The side rails of our indoor power duct have a hollow upper edge. Near one end, beside the face panel's ramp, this edge lies open, and a 1 mm wire could get in. The part closes it over a length of 63 mm.

Measure x from the duct's middle and z from the hollow's floor. The hollow is 5 mm high and ends outside in a half-round of 2.5 mm radius, centred on x 67. The left rail's upper lip stops at x 57, the right one's at x 54 or less, and the ramp at x 53. Under the floor the web's bend, of 4.5 mm outer radius, leaves a wedge beside a panel flange whose face is at x 56.

The right rail's lip also has a 1.5 mm slit and a 2 mm hole above the hollow. There is no load, and the air is at -5 to 40 °C. One goes in each rail, left and right: 4,000 a year.

A soft strip can fill an odd-shaped hollow between sheet edges without close tolerances, so this is EPDM rubber. The section is the same all along, so it is cut in 63 mm lengths from an extruded profile and needs no mould.

The strip fills the hollow from its half-round inward to x 53.2. The 0.2 mm left beside the ramp is too little for a 1 mm wire. As it is the full 5 mm high, it also backs the slit and the small hole from below.

A nib reaches 2.5 mm down into the wedge at the web's bend. It follows the bend's radius and thins to about 0.5 mm at its tip. Without it a channel would stay open under the strip.

The strip is glued in with contact adhesive, as nothing else stops it from sliding out at the rail's open end.

Both ends are square and alike, so the same piece, turned end for end, fits the other rail.

The model, in CadQuery:

```python
"""Rail filler. It closes the slot beside the ramp, and backs the slit and the small hole in the right rail's lip.

It is drawn as in the right rail, with x from the duct's middle; the hollow's floor is at z = 83.5.
"""

import math

import cadquery as cq

SHEET = 1.5
BEND_R = 1.5
BEND_OUT = BEND_R + SHEET
WIDTH = 142
HEIGHT = 82
FOOT_Z = 8  # underside of the rails
TOP_Z = FOOT_Z + HEIGHT
WEB_X = 56  # inner face of the rails' webs
RAIL_START = -20
ROLL_H = 8  # the hollow edges
ROLL_R = ROLL_H / 2 - SHEET
ROLL_X = WIDTH / 2 - ROLL_H / 2
RECESS_R = BEND_OUT  # inside radius of the web's bend
FACE_Z = TOP_Z - SHEET  # top of the face panel
RAMP_ROOT = 43
RAMP_W = 2 * (WEB_X - BEND_OUT)
FILLER_PLAY = 0.2
FILLER_X, FILLER_Y = RAMP_W / 2 + FILLER_PLAY, (RAIL_START, RAMP_ROOT)
NIB_H = 2.5  # it reaches down beside the web's bend


def rail_hollow(inner):
    """The room in the right rail's upper edge from x = inner outward, with a nib that follows the web's bend."""
    floor, bend = FACE_Z - 2 * ROLL_R, RECESS_R + SHEET

    def on_bend(angle):
        return (WEB_X + bend + bend * math.cos(angle), floor - bend + bend * math.sin(angle))

    tip = math.pi - math.asin((bend - NIB_H) / bend)  # where the bend meets the nib's lower end
    return (
        cq.Workplane("XZ")
        .moveTo(inner, floor)
        .lineTo(WEB_X, floor)
        .lineTo(WEB_X, floor - NIB_H)
        .lineTo(*on_bend(tip))
        .threePointArc(on_bend((tip + math.pi / 2) / 2), (WEB_X + bend, floor))
        .lineTo(ROLL_X, floor)
        .threePointArc((ROLL_X + ROLL_R, floor + ROLL_R), (ROLL_X, FACE_Z))
        .lineTo(inner, FACE_Z)
        .close()
    )


result = rail_hollow(FILLER_X).extrude((FILLER_Y[1] - FILLER_Y[0]) / 2, both=True)
```
